- Purpose: the fixed body round the last planetary stage of a drive wheel. It carries the wheel's two bearings and takes the planets' reaction.
- Distances are from its rear joint face, toward the wheel.
- Taper bearing cup, 125 x 19, its back at 39. Shaft seal 130 x 12 in front, its outer face at 75.5.
- Ball bearing, 110 x 16, from 10 mm in front of the joint face to 6 mm behind it.
- Three 24-tooth planets, module 1.25, 20°, centres 30 mm from the axle, toothed from 12 to 37.
- The next part has a 120 mm bore, 6.5 deep. Eight M8 screws on a 134 mm circle reach 10.5 past the joint; a 5 mm dowel 67 mm above the axle clocks it. The screws are evenly spaced, one of them 20° clockwise of the dowel as seen from the rear. The joint must hold grease.
- A wheel hub turns round it: 156 mm inside, its web at 77.
- Loads: up to 9.4 kN on the front bearing and 5.6 kN on the rear, with 1.6 kN along the axle; 170 N m on the teeth at peak.

Planets 30 mm out with 24 teeth call for a 72-tooth ring. I cut it directly into the housing, because a separate ring would add a fit between teeth and bearings.

Tempered 42CrMo4 hollow bar suits both jobs. It is turned, then broached to size and not quenched afterwards, so the teeth do not distort. The bores on both sides are wider than the tooth roots, and the broach passes right through. Both bearing seats are ground in one holding.

The outside is 142 mm, leaving 7 mm to the turning hub, 8.5 mm of wall round the taper cup and 6 mm round the seal. At the rear it grows to a 150 mm flange, still 3 mm clear, to give the M8 threads steel all round. They are 13 deep for 10.5 of screw.

A short 120 mm spigot centres the next part and carries an O-ring. Under its groove 3.4 mm remain over the ball bearing.

The part in FreeCAD (millimetres):

```python
"""Reducer housing, drawn about its z axis with y up. Stations are measured along z, which rises away from the wheel; the rear joint face lies at z = -11."""

import math
import FreeCAD as App
import Part
from FreeCAD import Vector

PITCH = {2: 0.4, 3: 0.5, 4: 0.7, 5: 0.8, 8: 1.25, 12: 1.75}
TAP_DRILL = {2: 1.6, 3: 2.5, 4: 3.3, 5: 4.2, 8: 6.8, 12: 10.2}
DRILL_POINT = 140
EDGE, LEAD_IN = 0.5, 1
SPIGOT_PLAY = 0.04
PRESS, LIGHT_PRESS, BALL_GRIP = 0.03, 0.02, 0.012  # on the diameter: taper cup; dowel; ball bearing
GROOVE_WIDTH = 2.7
GROOVE_DEPTH = 1.6
MODULE = 1.25
SUN_TEETH = 24
PLANET_TEETH = 24
PRESSURE_ANGLE = 20
BACKLASH = 0.05
RING_TEETH = SUN_TEETH + 2 * PLANET_TEETH
RING_TIP_R = MODULE * (RING_TEETH / 2 - 1)
WASHER_T = 1
FLANGE_R = 50
FLANGE_BACK_Z = -73
TAPER_OD = 125
TAPER_T = 23
ANGULAR_OD = 110
ANGULAR_B = 16
OUTPUT_SEAL = (2 * FLANGE_R, 130, 12)
CUP_Z = FLANGE_BACK_Z + TAPER_T
OUTPUT_WINDOW_Z = -49
OUTPUT_WINDOW_L = 27
SHIM_Z = OUTPUT_WINDOW_Z + OUTPUT_WINDOW_L
SHIM_T = 1
ANGULAR_Z = SHIM_Z + SHIM_T
NUT_Z = ANGULAR_Z + ANGULAR_B
OUTPUT_TEETH_Z, OUTPUT_TEETH_L = OUTPUT_WINDOW_Z + WASHER_T, OUTPUT_WINDOW_L - 2 * WASHER_T
HOUSING_FRONT_Z, HOUSING_R, HOUSING_FLANGE_R, HOUSING_FLANGE_Z, JOINT_Z = -86.5, 71, 75, -32, -11
JOINT_SPIGOT_R, JOINT_GROOVE_Z, CUP_SHOULDER_R, ANGULAR_SHOULDER_R = 60, -9.5, 57, 51.5
REDUCER_BOLT_R, REDUCER_BOLTS, REDUCER_BOLT, REDUCER_BOLT_ANGLE, REDUCER_THREAD = 67, 8, 8, 25, 13  # the angle sets one screw 20° clockwise of the dowel, seen from the rear
CLOCK_DOWEL_D = 5
CLOCK_DOWEL_DEPTH = 10


def o_ring_groove(bore_r, station, play=SPIGOT_PLAY):
    """Corners of a groove in the spigot for this bore, in the order of rising stations."""
    radius, floor = spigot(bore_r, play), bore_r - GROOVE_DEPTH
    return [(radius, station), (floor, station), (floor, station + GROOVE_WIDTH), (radius, station + GROOVE_WIDTH)]


def spigot(bore_r, play=SPIGOT_PLAY):
    return bore_r - play / 2


def seat(outside, grip):
    return (outside - grip) / 2


CUP_SEAT_R = seat(TAPER_OD, PRESS)
ANGULAR_SEAT_R = seat(ANGULAR_OD, BALL_GRIP)
CLOCK_DOWEL_HOLE = CLOCK_DOWEL_D - LIGHT_PRESS
HOUSING_OUT = [(HOUSING_R, HOUSING_FRONT_Z, LEAD_IN), (HOUSING_R, HOUSING_FLANGE_Z - 4), (HOUSING_FLANGE_R, HOUSING_FLANGE_Z), (HOUSING_FLANGE_R, JOINT_Z, EDGE),
               (spigot(JOINT_SPIGOT_R), JOINT_Z), *o_ring_groove(JOINT_SPIGOT_R, JOINT_GROOVE_Z), (spigot(JOINT_SPIGOT_R), NUT_Z, EDGE)]
HOUSING_IN = [(OUTPUT_SEAL[1] / 2, HOUSING_FRONT_Z, LEAD_IN), (OUTPUT_SEAL[1] / 2, HOUSING_FRONT_Z + OUTPUT_SEAL[2]), (CUP_SEAT_R, HOUSING_FRONT_Z + OUTPUT_SEAL[2], EDGE),
              (CUP_SEAT_R, CUP_Z), (CUP_SHOULDER_R, CUP_Z), (CUP_SHOULDER_R, OUTPUT_TEETH_Z), (RING_TIP_R, OUTPUT_TEETH_Z, EDGE), (RING_TIP_R, OUTPUT_TEETH_Z + OUTPUT_TEETH_L, EDGE),
              (ANGULAR_SHOULDER_R, OUTPUT_TEETH_Z + OUTPUT_TEETH_L), (ANGULAR_SHOULDER_R, ANGULAR_Z), (ANGULAR_SEAT_R, ANGULAR_Z), (ANGULAR_SEAT_R, NUT_Z, EDGE)]


def around(radius, count, start=0):
    """Evenly spaced places on a circle."""
    return [(radius * math.cos(a), radius * math.sin(a)) for a in (math.radians(start + 360 * k / count) for k in range(count))]


REDUCER_BOLT_AT = around(REDUCER_BOLT_R, REDUCER_BOLTS, REDUCER_BOLT_ANGLE)
CLOCK_DOWEL_AT = [(0, REDUCER_BOLT_R)]


def at(places, station):
    return [Vector(x, y, station) for x, y in places]


def half_section(outside, inside):
    """The section to revolve; a corner's third number is its chamfer."""
    corners = [*outside, *reversed(inside)]
    places = [Vector(corner[0], 0, corner[1]) for corner in corners]
    points = []
    for k, corner in enumerate(corners):
        if len(corner) > 2:
            for neighbour in (places[k - 1], places[(k + 1) % len(places)]):
                points.append(places[k] + (neighbour - places[k]).normalize() * corner[2])
        else:
            points.append(places[k])
    return Part.Face(Part.makePolygon(points + [points[0]]))


def turned(section):
    return section.revolve(Vector(0, 0, 0), Vector(0, 0, 1), 360)


def mouth(diameter):
    """Chamfer at the mouth of a tapped or reamed hole."""
    return 0.2 if diameter < 3 else 0.3 if diameter < 5 else 0.5 if diameter < 10 else 0.8


def point_length(diameter):
    return diameter / 2 / math.tan(math.radians(DRILL_POINT / 2))


def drilled_depth(thread, depth):
    return depth + 3 * PITCH[thread]


def tapped_hole(thread, depth):
    """A blind tapped hole from z = 0 downward, with its chamfer and the drill's point."""
    core, deep, edge = TAP_DRILL[thread], drilled_depth(thread, depth), mouth(thread)
    return turned(half_section([(core / 2, -deep), (core / 2, -depth), (thread / 2, -depth), (thread / 2, -edge), (thread / 2 + edge, 0)], [(0, -deep - point_length(core)), (0, 0)]))


def ream_drill(diameter):
    return round(diameter, 1) - 0.2


def reamed_hole(diameter, depth):
    """A blind reamed hole from z = 0 downward; the drill goes 1 deeper."""
    core, edge = ream_drill(diameter), mouth(diameter)
    top = [(diameter / 2, -edge), (diameter / 2 + edge, 0)]
    return turned(half_section([(core / 2, -depth - 1), (core / 2, -depth), (diameter / 2, -depth), *top], [(0, -depth - 1 - point_length(core)), (0, 0)]))


def spline(points):
    curve = Part.BSplineCurve()
    curve.interpolate(points)
    return curve.toShape()


def tooth_outline(module, teeth, addendum, dedendum, thinning, phase=0):
    """Involute teeth, the first centred at the angle phase; thinning is taken off each at the pitch circle."""
    pitch_r, angle = module * teeth / 2, math.radians(PRESSURE_ANGLE)
    base_r, tip_r, root_r = pitch_r * math.cos(angle), pitch_r + addendum * module, pitch_r - dedendum * module
    involute = lambda a: math.tan(a) - a
    half = lambda r: (math.pi * module / 2 - thinning) / (2 * pitch_r) + involute(angle) - involute(math.acos(min(base_r / r, 1)))
    polar = lambda r, a: Vector(r * math.cos(a), r * math.sin(a), 0)
    radii = [root_r + (tip_r - root_r) * k / 5 for k in range(6)]
    step = 2 * math.pi / teeth
    edges = []
    for middle in (math.radians(phase) + k * step for k in range(teeth)):
        edges.append(spline([polar(r, middle - half(r)) for r in radii]))
        edges.append(Part.Arc(*[polar(tip_r, middle + side * half(tip_r)) for side in (-1, 0, 1)]).toShape())
        edges.append(spline([polar(r, middle + half(r)) for r in reversed(radii)]))
        edges.append(Part.Arc(polar(root_r, middle + half(root_r)), polar(root_r, middle + step / 2), polar(root_r, middle + step - half(root_r))).toShape())
    return Part.Face(Part.Wire(edges))


def ring_broach():
    return tooth_outline(MODULE, RING_TEETH, 1.25, 1.1, -BACKLASH, 180 / RING_TEETH)


housing = turned(half_section(HOUSING_OUT, HOUSING_IN))
housing = housing.rotated(Vector(0, 0, 0), Vector(0, 0, 1), 180 / RING_TEETH)  # puts the seam in a tooth space
housing = housing.cut(ring_broach().translated(Vector(0, 0, OUTPUT_TEETH_Z)).extrude(Vector(0, 0, OUTPUT_TEETH_L)))

bolt_hole = tapped_hole(REDUCER_BOLT, REDUCER_THREAD)
for place in at(REDUCER_BOLT_AT, JOINT_Z):
    housing = housing.cut(bolt_hole.translated(place))

dowel_hole = reamed_hole(CLOCK_DOWEL_HOLE, CLOCK_DOWEL_DEPTH)
for place in at(CLOCK_DOWEL_AT, JOINT_Z):
    housing = housing.cut(dowel_hole.translated(place))

result = housing
Part.show(result)
```
